- **Job:** the user pulls out a stove's wood drawer with one hand, often in a thick glove, from any point along its width.
- **Drawer front:** 690 mm wide. Its top is a flat flange 305.5 mm over the floor, reaching 25 mm back from the front face. The flange has five 7.5 mm holes at 150 mm pitch about the middle, 12 mm behind the face, and is open from below.
- **Behind:** the stove's front panel touches the flange's rear edge when the drawer is shut.
- **Above:** the ash door's lever hangs down to 314 mm over the floor, just in front of the drawer.
- **Load:** the full drawer weighs 15 kg and runs on ball slides. Allow 100 N for a jerk on a jammed log.
- **Surroundings:** warm, handled daily with sooty hands, wiped wet.
- **Number:** 2,000 a year.

With only 8.5 mm between the drawer's top and the lever, the grip has to be flat on top. It is a 1.5 mm DC01 strip, laser cut and bent once, lying on the flange and hanging down in front.

It runs the full width, 692 mm, so the hand finds it anywhere and the drawer's upper edge is covered. The strip reaches 27 mm forward of the face. Behind its 28 mm lip that leaves 25.5 mm, enough for a thick glove, in which a finger measures some 20 mm. A reach of 17 mm would leave 15.5 mm, enough for bare fingertips but 4.5 mm too little for the glove. The flat top passes 7 mm under the lever.

A 100 N pull about 20 mm below the bend, spread over a hand's 100 mm, gives 2,000 / 37.5 = 53 MPa.

The bend has a 4 mm inside radius, kind to fingers and to the black enamel. There are no holes in the top: weld studs on the underside drop through the flange and take nuts from below. The rear edge stops 1 mm short of the front panel, so the drawer itself closes first.

The model, in FreeCAD:

```python
"""Drawer grip.

x runs from the drawer's middle, y back from the line of the flange's holes (12 mm behind the drawer's face), z up from the flange's top.
"""

import math

import FreeCAD as App
import Part
from FreeCAD import Vector

SHEET = 1.5
POST_R = 4
FRONT = 13
DRAWER_W = 690
GRIP_Y = -39
GRIP_H = 28
start = -DRAWER_W / 2 - 1
end = DRAWER_W / 2 + 1
t = SHEET
r = POST_R


def bend(radius):
    """Quarter arc from the flange down to the grip, about the bend's axis."""
    centre = Vector(start, GRIP_Y + t + r, -r)
    d = radius * math.sqrt(0.5)
    return Part.Arc(
        centre + Vector(0, 0, radius),
        centre + Vector(0, -d, d),
        centre + Vector(0, -radius, 0),
    ).toShape()


flange = Part.makePolygon([
    Vector(start, GRIP_Y + t + r, 0),
    Vector(start, FRONT - 1, 0),
    Vector(start, FRONT - 1, SHEET),
    Vector(start, GRIP_Y + t + r, SHEET),
])
grip = Part.makePolygon([
    Vector(start, GRIP_Y, -r),
    Vector(start, GRIP_Y, SHEET - GRIP_H),
    Vector(start, GRIP_Y + t, SHEET - GRIP_H),
    Vector(start, GRIP_Y + t, -r),
])
profile = Part.Wire(flange.Edges + [bend(r + t)] + grip.Edges + [bend(r)])

result = Part.Face(profile).extrude(Vector(end - start, 0, 0))
Part.show(result)
```
